The body at a robot thumb's root. It rides on a turntable and holds the servo that bends the thumb. Datum: swing axis at the turntable's underside; z up, x outward, y back.

- Turntable: 2.8 mm plate, x -10.1 to 23.1 and y -10.1 to 14.25, its front inner corner rounded about the axis, with a dovetail rail, x -8.3 to 9.5 at its foot and -9.5 to 10.8 at its top, z 7.8. The rail ends in front at y -6.5; the housing slides on from the front.
- M3 x 8 screw down the axis into a steel axle 0.5 below the rail's top. M2 thread in the rail's front at x 6.8, z 5.2.
- Servo, 22.8 x 12.2 mm, lowered from above: shaft at x 6.1, z 18.7, pointing forward; ears rest at y 14.25. A cap clamps them with screws at (x, z) = (25.3, 18.7) and (-7.6, 13.5).
- Its 9 mm horn turns at y 1.25 to 3.75. The link runs in front of it, at y 0, and pulls up to 92 N at stall.
- Thumb hinge: x 32, z 8.5, along y; fork 7.4 wide, 2.5 mm screw. The thumb's first segment, 18 mm wide about y 0, bends from 7 to 67 degrees above x; its heel then reaches in over the housing to about x 18. Coupler pin, 2 mm, at (35.9, 5.4).
- 100 yearly.

The housing turns about its own rounded end, so its plan is a 12 mm radius round the swing axis, drawn out to x 25. I print it in PETG on its underside, with a layer ending exactly at the rail's seat, because that face sets the thumb's height.

The dovetail has 0.2 mm of play and only guides. The M3 screw clamps a 3 mm floor onto the rail's top, and the gap above the axle lets it pull tight. The front screw stops sliding.

A web 4.65 mm thick parts the servo's ears from the room for horn and link. Its opening runs out at the top, so the servo drops in. In front, the wall falls away to let the heel of the thumb's first segment swing in.

A slotted tongue 6.8 mm wide carries the thumb's hinge and the coupler's pin. A thin skirt round the foot covers the turntable's edge.

CAD program (CadQuery, mm):

```python
"""Thumb housing."""

import math
import cadquery as cq

PIVOT_D = 2.5
PIVOT_PLAY = 0.02
TONGUE_BORE = PIVOT_D + PIVOT_PLAY
HEAD_ROOM = 4.6
PIN_D = 2
SHORT_PIN = 6
LONG_PIN = 12
PIN_FLOORS, KNOCK_OUT = {SHORT_PIN: 2.6, LONG_PIN: 5.8}, 1.2  # how far past the centre plane; the punch hole in the floor
LINK_EYE = 4.6
SLOT = 2.5
TONGUE = 6.8
LEAD_IN = 0.3
CLEAR_M2, CLEAR_M3, PILOT = 2.4, 3.4, 1.6
PILOT_DEPTH = 5.3
SERVO_L = 22.8
SERVO_W = 12.2
SERVO_AXIS = 6.1
SERVO_EAR_T = 2.5
SERVO_PITCH = 27.8
SERVO_MID = SERVO_AXIS - SERVO_L / 2
SERVO_HOLES = [SERVO_MID - SERVO_PITCH / 2, SERVO_MID + SERVO_PITCH / 2]
SERVO_ROOM = 0.25
LONG_HORN_TOP = 15.5
LINK_SHOULDER = 2.5
OVER_HORN = LONG_HORN_TOP + LINK_SHOULDER / 2
THUMB_PIVOT = (32, 8.5)
THUMB_W = 18
CHEEK_R = 4.4
THUMB_BASE_ANCHOR = (5, -38)
THUMB_ROOT_SLOT = [(-6, 2.4), (1, 2.4), (2, 1.3), (7, 1.3), (7, 8), (-6, 8)]  # for the first coupler; the tongue is solid round its pivot
HOUSING_R, HOUSING_END, HOUSING_TOP, TABLE_T = 12, 25, 24.5, 2.8
HOUSING_SIDE = [(-13, 0), (HOUSING_END, 0), (HOUSING_END, 9.6, 1), (15.2, 12.4, 6), (9.6, HOUSING_TOP + 1, 7), (-13, HOUSING_TOP + 1)]
HOUSING_POCKET = (-4.6, -4.4, 10.8)  # left wall, front wall, floor
HOUSING_SCREW, HOUSING_SEAT = (6.8, 5.2), -9.8
HOUSING_BEVEL, DIMPLES, DIMPLE = 0.6, [(17.8, 6.5), (20.5, 7.7)], (0.8, 0.5)  # the band round its foot; two pits in its side, across and deep
BEND_SERVO = (6.1, 18.7)
CAP_SCREW = (-7.6, 13.5)
RAIL_TOP = 7.8
RAIL = [(-8.3, TABLE_T), (9.5, TABLE_T), (10.8, RAIL_TOP), (-9.5, RAIL_TOP)]  # dovetail: its flanks guide the housing, which a screw in the axle draws onto its top
RAIL_FRONT, RAIL_PLAY, SKIRT = -6.5, 0.2, 1.9


def polar(radius, angle, at=(0, 0)):
    return at[0] - radius * math.sin(math.radians(angle)), at[1] + radius * math.cos(math.radians(angle))


# across the tongue's pivot: x runs down, y runs outward, the normal faces forward
THUMB_ROOT = cq.Plane(origin=(THUMB_PIVOT[0], 0, THUMB_PIVOT[1]), xDir=(0, 0, -1), normal=(0, -1, 0))


def outline(points, plane="XY", origin=(0, 0, 0)):
    """A closed wire through corners; a third number rounds the corner."""
    marks = []
    for a, b, c in zip(points[-1:] + points, points, points[1:] + points[:1]):
        p = cq.Vector(*b[:2])
        if len(b) == 2:
            marks.append((p,))
            continue
        u, v = (cq.Vector(*a[:2]) - p).normalized(), (cq.Vector(*c[:2]) - p).normalized()
        half, r = u.getAngle(v) / 2, b[2]
        marks.append((p + u * (r / math.tan(half)), p + (u + v).normalized() * (r / math.sin(half) - r), p + v * (r / math.tan(half))))
    wire = cq.Workplane(plane, origin=origin).moveTo(marks[0][-1].x, marks[0][-1].y)
    for mark in marks[1:] + marks[:1]:
        wire = wire.lineTo(mark[0].x, mark[0].y)
        if len(mark) == 3:
            wire = wire.threePointArc(mark[1], mark[2])
    return wire.close()


def block(x0, x1, y0, y1, z0, z1):
    return cq.Workplane("XY", origin=(x0, y0, z0)).box(x1 - x0, y1 - y0, z1 - z0, centered=False)


def rod(d, start, way, length):
    return cq.Workplane(cq.Plane(origin=start, normal=way)).circle(d / 2).extrude(length)


def hole(d, mouth, way, depth, lead=LEAD_IN):
    """A hole with a lead-in at its mouth."""
    cone = cq.Solid.makeCone(d / 2 + lead, d / 2, lead, cq.Vector(mouth), cq.Vector(way))
    return rod(d, mouth, way, depth).union(cone)


HOUSING_BACK = OVER_HORN - SERVO_EAR_T
HOUSING_PLAN = [(-HOUSING_R, -HOUSING_R, HOUSING_R), (HOUSING_END, -HOUSING_R, 1.5), (HOUSING_END, HOUSING_BACK), (-HOUSING_R, HOUSING_BACK, 4)]
EAR_END = BEND_SERVO[0] - SERVO_HOLES[0] + 2.8
CAP_SCREWS = [(BEND_SERVO[0] - SERVO_HOLES[0], BEND_SERVO[1]), CAP_SCREW]

left, wall, floor = HOUSING_POCKET
web = THUMB_W / 2 + 0.6

# the shell, on a bevelled foot
part = (
    outline(HOUSING_PLAN, origin=(0, 0, TABLE_T))
    .extrude(HOUSING_TOP - TABLE_T)
    .edges(">Z")
    .filter(lambda e: e.Center().y < HOUSING_BACK - 0.1 and e.Center().x < HOUSING_END - 2)
    .fillet(1.4)
)
foot = outline(HOUSING_PLAN, origin=(0, 0, TABLE_T)).extrude(-TABLE_T, taper=math.degrees(math.atan2(HOUSING_BEVEL, TABLE_T)))
part = part.union(foot).intersect(outline(HOUSING_SIDE, "XZ").extrude(20, both=True))
part = part.cut(block(left, HOUSING_END + 1, wall, web, floor, 30))  # room for the horn and its link

# the servo's seat and ear
ear = [(10, TABLE_T), (HOUSING_END, TABLE_T), (EAR_END, 9, 2), (EAR_END, BEND_SERVO[1] + 4, 2), (10, BEND_SERVO[1] + 4)]
part = part.union(outline(ear, "XZ", (0, HOUSING_BACK, 0)).extrude(HOUSING_BACK - web))
servo_x0 = BEND_SERVO[0] - SERVO_AXIS - SERVO_ROOM
servo_x1 = BEND_SERVO[0] - SERVO_AXIS + SERVO_L + SERVO_ROOM
servo_half = SERVO_W / 2 + SERVO_ROOM
part = part.cut(block(servo_x0, servo_x1, OVER_HORN - 9, OVER_HORN, BEND_SERVO[1] - servo_half, BEND_SERVO[1] + servo_half))
for u, w in CAP_SCREWS:
    part = part.cut(hole(PILOT, (u, HOUSING_BACK, w), (0, -1, 0), PILOT_DEPTH))
part = part.cut(block(servo_x0, servo_x1, web - 1, HOUSING_BACK, BEND_SERVO[1], 30))  # the servo drops in from above

# leaves of the base joint
pin = polar(*THUMB_BASE_ANCHOR)
pivot_mouth = THUMB_ROOT.toWorldCoords((0, 0, -TONGUE / 2))
pin_mouth = THUMB_ROOT.toWorldCoords((*pin, -TONGUE / 2))
tongue = (
    outline(
        [(-0.7, -8), (-0.7, -4.5), (-2.5, -2.5), pin, (5.55, 3.9), (5.55, -8)],
        cq.Plane(origin=pivot_mouth, xDir=THUMB_ROOT.xDir, normal=THUMB_ROOT.zDir),
    )
    .extrude(TONGUE)
    .faces("|Y")
    .edges()
    .chamfer(LEAD_IN)
)
for d, mouth in [(2 * (CHEEK_R - 0.4), pivot_mouth), (LINK_EYE, pin_mouth)]:
    tongue = tongue.union(rod(d, mouth, (0, -1, 0), TONGUE).edges("%CIRCLE").chamfer(LEAD_IN))
part = part.union(tongue)
part = part.cut(outline(THUMB_ROOT_SLOT, THUMB_ROOT).extrude(SLOT / 2, both=True))

# the tongue's pivot bore, and the seat of its coupler's pin
part = part.cut(hole(TONGUE_BORE, pivot_mouth, (0, -1, 0), TONGUE))
part = part.cut(hole(PIN_D, pin_mouth, (0, -1, 0), TONGUE / 2 + PIN_FLOORS[SHORT_PIN]))
part = part.cut(rod(KNOCK_OUT, THUMB_ROOT.toWorldCoords(pin), (0, -1, 0), TONGUE / 2))

# a skirt hides the turntable
near, far = HOUSING_R - SKIRT + RAIL_PLAY, HOUSING_END - SKIRT + RAIL_PLAY
table_plan = [(-near, -near, near), (far, -near, 1), (far, 20, 1), (-near, 20, 3)]
part = part.cut(outline(table_plan).extrude(TABLE_T + RAIL_PLAY))
part = part.cut(block(-HOUSING_R - 1, 0, HOUSING_BACK - 4, 20, 0, TABLE_T + RAIL_PLAY))
rail = [(x + math.copysign(RAIL_PLAY, x), z) for x, z in RAIL]
part = part.cut(outline(rail, "XZ", (0, 20, 0)).extrude(20 - RAIL_FRONT))

# screws and dimples
part = part.cut(rod(CLEAR_M3, (0, 0, RAIL_TOP), (0, 0, 1), floor - RAIL_TOP))
x, z = HOUSING_SCREW
part = part.cut(rod(CLEAR_M2, (x, HOUSING_SEAT, z), (0, 1, 0), 6))
part = part.cut(rod(HEAD_ROOM - 0.4, (x, HOUSING_SEAT, z), (0, -1, 0), 4))
for u, w in DIMPLES:
    part = part.cut(rod(DIMPLE[0], (u, -HOUSING_R, w), (0, 1, 0), DIMPLE[1]))

result = part
```
